Behind a robot's nose a bristle roller throws dust and crumbs forward under a flat steel roof. This part gathers them over the roller's full length and leads them to a suction duct.

- Datum: the duct's axis, at the roof's underside. The duct's hole is 32 mm across.
- Roller axis: 40 mm behind and 31.5 mm below. The bristles are 200 mm long and 58 mm across when free.
- The housing's front wall is 22.5 mm ahead. Its side cheeks are 204 mm apart.
- A 4 mm steel plate over the 1.5 mm roof can take M4 threads.
- Air flow is 9.6 l/s; it should enter at 6 m/s or more along the whole roller.
- Litter must not ride round on the bristles.
- Grit and damp; 300 a year, with no money for a mould.

The roof is already there, so it can close the channel, and the part becomes an open tray, milled from above and cut back at the rear from below. ABS sheet 25 mm thick suits that: it resists damp, cuts fast and needs no tooling.

A trough 22 mm deep and 25 mm wide runs along the roller, from 18 mm ahead of the duct's axis to 7 mm behind it. A slot 5 mm high leads into it from the rear edge. It is 196 mm wide, so the inlet is 980 mm² and 9.6 l/s enters at 9.8 m/s on average; its spread is to be tested. A deeper slot would pass larger litter but slow the air; crumbs thicker than 5 mm stay outside. A 3 mm floor is left under the trough.

A plain fan from slot to duct, 7 mm deep, would miss 6 m/s along two thirds of the roller. The duct draws from d = 22 mm ahead of the open edge, so at x from the middle the air would enter at about Q·d / (π·h·(x² + d²)), with h = 7 mm: 20 m/s in the middle, 6 m/s at 33 mm and 1 m/s at the ends. With the trough, each half of the slot, a = 490 mm², is smaller than the trough's section, A = 550 mm², which evens the flow. The slot costs the air at least one velocity head, and the trough's pressure falls by ρV² toward the duct, where its air reaches V = 8.7 m/s. So the air enters at the ends at √2·V / sinh(√2·a / A) = 7.6 m/s. The duct's hole reaches over the slot's floor, though, and draws harder there. Even if those 32 mm took 20 m/s, or 3.2 l/s, V would be 5.8 m/s and a 410 mm², and the ends would get 6.5 m/s, less about 0.4 m/s for the screw posts. That meets 6 m/s, but narrowly. Along the trough the air slows from 8.7 m/s beside the duct to nothing at the ends, where grit may settle; a sample must first be run with sand and crumbs.

The rear edge is 22 mm behind the duct's axis. Its lower corner is then 28 mm from the roller's axis, 1 mm inside the free bristles, so it combs litter off them. The sheet is cut back to 10 mm there; its deep part ends 10 mm behind the duct's axis, 1.7 mm clear of the free bristles.

The block is 203.2 mm long, an easy fit between the cheeks. Two M4 x 30 screws from below pass through posts in the trough, reach 3.5 mm into the steel plate and pull the tray against the roof. The posts grow from the trough's front wall, so that no hair winds round them, and leave 12 mm behind them for the air.

The part in CadQuery (millimetres):

```python
"""Sweeper nozzle. The housing's roof closes it. All the air passes its slot, at 9.8 m/s on average.

The origin is the robot's, on the floor: the duct's axis meets the roof's underside at (0, -102, 58.5). Ahead is -y, and up is +z.
"""

import cadquery as cq

PLATE_Z = 60
STUB_STEP = 2
SWEEP_HALF = 100
SWEEP_Y, SHEET_SS = (-126, -30), 1.5
NOZZLE_Y, NOZZLE_T, NOZZLE_SLOT = (-123, -80), 25, (98, 5)  # the slot: half width, height
NOZZLE_TROUGH, NOZZLE_POST = (-120, -95, 22, 4), (10, -107)  # the trough: front, rear, depth, corner radius; the posts in it: width, rear
NOZZLE_LIP = (-92, 10)  # clear of the bristles: where the sheet is cut back from below, and to what thickness
RISER_Y = -102
NOZZLE_Z = PLATE_Z - SHEET_SS - NOZZLE_T
NOZZLE_SCREW = (70, SWEEP_Y[0] + 14)
CLEARANCE = {3: 3.4, 4: 4.5, 5: 5.5, 6: 6.6}


def oblong(x0, x1, y0, y1, z0, z1):
    return cq.Workplane("XY", origin=(x0, y0, z0)).box(x1 - x0, y1 - y0, z1 - z0, centered=False)


def nozzle_trough():
    """Runs along the whole slot, so that the duct draws evenly. Two posts for the screws grow from its front wall."""
    (front, rear, depth, r), (width, back), half = NOZZLE_TROUGH, NOZZLE_POST, NOZZLE_SLOT[0]
    x = NOZZLE_SCREW[0]
    left = [(x - width / 2, front), (x - width / 2, back), (x + width / 2, back), (x + width / 2, front), (half, front), (half, rear)]
    return (
        cq.Workplane("XY", origin=(0, 0, top - depth))
        .polyline(left + [(-px, py) for px, py in left[::-1]])
        .close()
        .extrude(depth)
        .edges("|Z")
        .fillet(r)
    )


half, top = SWEEP_HALF + STUB_STEP - 0.4, NOZZLE_Z + NOZZLE_T
result = (
    oblong(-half, half, *NOZZLE_Y, NOZZLE_Z, top)
    .edges("|Z")
    .fillet(1)
    .cut(oblong(-half - 1, half + 1, NOZZLE_LIP[0], NOZZLE_Y[1] + 1, NOZZLE_Z, top - NOZZLE_LIP[1]))
    .cut(nozzle_trough())
    .cut(oblong(-NOZZLE_SLOT[0], NOZZLE_SLOT[0], RISER_Y, NOZZLE_Y[1] + 1, top - NOZZLE_SLOT[1], top))  # from within the trough out past the rear edge
    .copyWorkplane(cq.Workplane("XY", origin=(0, 0, top)))
    .pushPoints([(side * NOZZLE_SCREW[0], NOZZLE_SCREW[1]) for side in (1, -1)])
    .hole(CLEARANCE[4])
)
```
